- Captive nut for the plastic screws with which a child takes a toy robot apart.
- Datum: the face that the screw's shoulder bottoms on.
- Screw (ABS): 7.6 mm shoulder. Its thread is 6 mm outside, 4.4 mm at the root, 2.5 mm pitch and 6.5 mm long, with grooves 0.6 mm wide at the root and 1.4 mm at the crest.
- The nut lies loose in closed pockets and must not turn. The tightest is a hexagon 10.85 mm across flats; others are slots 11.1 mm wide and 5.9 mm deep, with a keeper 6.4 mm from the axis.
- Must start easily when the screw is held crooked, and run smoothly for years without grease.
- Pull: 90 N.
- Needed: 1,200,000 a year.

Unscrewing a moulded internal thread takes a turning core, which is slow at 1.2 million a year. One turn of thread avoids it: two straight cores meet along the turn, and a 1.6 mm notch parts its ends.

One turn must then be thick. It is 0.6 mm wide at its crest and 1.4 mm where it joins the 6.3 mm bore. Less the notch, about 18 mm × 1.4 mm = 25 mm² is in shear, so 90 N asks under 4 MPa. The turn is 0.15 mm narrower than the screw's groove, which gives a crooked start some room.

Acetal slides on the ABS screw without grease. Outside, a hexagon 10.6 mm across flats fits the tightest pocket with 0.25 mm to spare. Its corners reach 6.1 mm, inside the keeper. It is 5.5 mm thick, with a small bevel at one end.

The part in build123d (millimetres):

```python
"""Toy nut."""

import math
from build123d import *

DRAFT = 1.0
PLAY = 0.15
TOY_THREAD_D = 6
TOY_PITCH = 2.5
TOY_ROOT_D, TOY_GROOVE, TOY_TURN_AT = 4.4, 0.6, -4  # a nut has one thick turn, good for 540 N, so that two straight cores form it
NUT_FLATS, NUT_H = 10.6, 5.5


def point(on, u, v, level):
    return Vector({"x": (level, u, v), "y": (u, level, v), "z": (u, v, level)}[on])


def turn(u, v, angle, about=(0, 0)):
    c, s = math.cos(math.radians(angle)), math.sin(math.radians(angle))
    return about[0] + u * c - v * s, about[1] + u * s + v * c


def rect(u0, u1, v0, v1, r=0):
    return [(u0, v0, r), (u1, v0, r), (u1, v1, r), (u0, v1, r)]


def hexagon(flats, at=(0, 0)):
    return [turn(0, flats / math.sqrt(3), 60 * k, at) for k in range(6)]


def sketch(corners, level=0.0, on="z", inset=0.0):
    """The face inside an outline, with its corners rounded, moved in by inset."""
    spots = [Vector(c[0], c[1]) for c in corners]
    hand = math.copysign(1, sum(p.cross(q).Z for p, q in zip(spots, spots[1:] + spots[:1])))
    rounds = []
    for before, here, after, corner in zip(spots[-1:] + spots, spots, spots[1:] + spots[:1], corners):
        a, b = (here - before).normalized(), (after - here).normalized()
        here += Vector(-a.Y - b.Y, a.X + b.X) * (hand * inset / (1 + a.dot(b)))
        radius = corner[2] - inset * math.copysign(1, a.cross(b).Z * hand) if corner[2:] and corner[2] else 0
        half = math.radians(a.get_angle(b)) / 2
        reach, crown = radius * math.tan(half), radius / math.cos(half) - radius
        three = [here - a * reach, here + (b - a).normalized() * crown, here + b * reach] if radius > 0.55 else [here]
        rounds.append([point(on, p.X, p.Y, level) for p in three])
    edges = []
    for this, following in zip(rounds, rounds[1:] + rounds[:1]):
        if len(this) == 3:
            edges.append(Edge.make_three_point_arc(*this))
        if (following[0] - this[-1]).length > 1e-6:
            edges.append(Edge.make_line(this[-1], following[0]))
    return Face(Wire(edges))


def finish(solid, way, edge, bevel):
    rim = solid.faces().sort_by(Axis((0, 0, 0), way))[-1].edges()
    return solid.fillet(edge, rim) if edge else solid.chamfer(bevel, None, rim) if bevel else solid


def pad(corners, start, end, on="z", draft=DRAFT, inset=0.0, edge=0.0, bevel=0.0):
    """An outline extruded from start to end, narrowing by draft, with its far edge rounded or bevelled."""
    way = point(on, 0, 0, end - start)
    solid = Solid.extrude(sketch(corners, start, on, inset), way)
    if draft:
        sides = solid.faces().sort_by(Axis((0, 0, 0), way))[1:-1]
        solid = solid.draft(sides, Plane(point(on, 0, 0, start), z_dir=way), draft)
    return finish(solid, way, edge, bevel)


def peg(at, d, start, end, on="z", draft=0.5, edge=0.0, bevel=0.0):
    """A round pin of diameter d at start, narrowing by draft."""
    way, height = point(on, 0, 0, end - start), abs(end - start)
    base = Plane(point(on, *at, start), x_dir=point(on, 1, 0, 0), z_dir=way)
    solid = Solid.make_cone(d / 2, d / 2 - height * math.tan(math.radians(draft)), height, base) if draft else Solid.make_cylinder(d / 2, height, base)
    return finish(solid, way, edge, bevel)


def common(first, *others):
    for other in others:
        first = Compound(first.intersect(other).solids())
    return first.solids()[0] if len(first.solids()) == 1 else first


def remove(*solids):
    add(list(solids), mode=Mode.SUBTRACT)


def grow(*solids, within=None):
    add([common(s, within) for s in solids] if within else list(solids))


def thread_turn(level, inner, outer, backlash=0.0):
    """One turn of the toy thread's groove about z, between two radii."""
    def flank(r):
        return (TOY_GROOVE + r - TOY_ROOT_D / 2) / 2

    outline = [(inner, level - flank(inner)), (outer, level - flank(outer)), (outer, level + flank(outer) - backlash), (inner, level + flank(inner) - backlash)]
    return Solid.sweep(sketch(outline, 0, "y"), Wire([Edge.make_helix(TOY_PITCH, TOY_PITCH, outer, (0, 0, level))]), is_frenet=True)


def toy_thread(mouth):
    """The hole for a toy screw whose shoulder bears on the place mouth; a notch parts the ends of its one turn."""
    bore = TOY_THREAD_D / 2 + PLAY
    remove(mouth * peg((0, 0), 2 * bore, 0.1, -NUT_H - 0.1, draft=0))
    grow(mouth * thread_turn(TOY_TURN_AT, TOY_ROOT_D / 2 + PLAY, bore + 0.1, PLAY))
    remove(mouth * pad(rect(1.5, 3.5, -0.8, 0.8), 0.1, -NUT_H - 0.1, draft=0))


with BuildPart() as nut:
    grow(pad(hexagon(NUT_FLATS), 0, -NUT_H, draft=0.6, bevel=0.4))
    toy_thread(Location())

result = nut.part
```
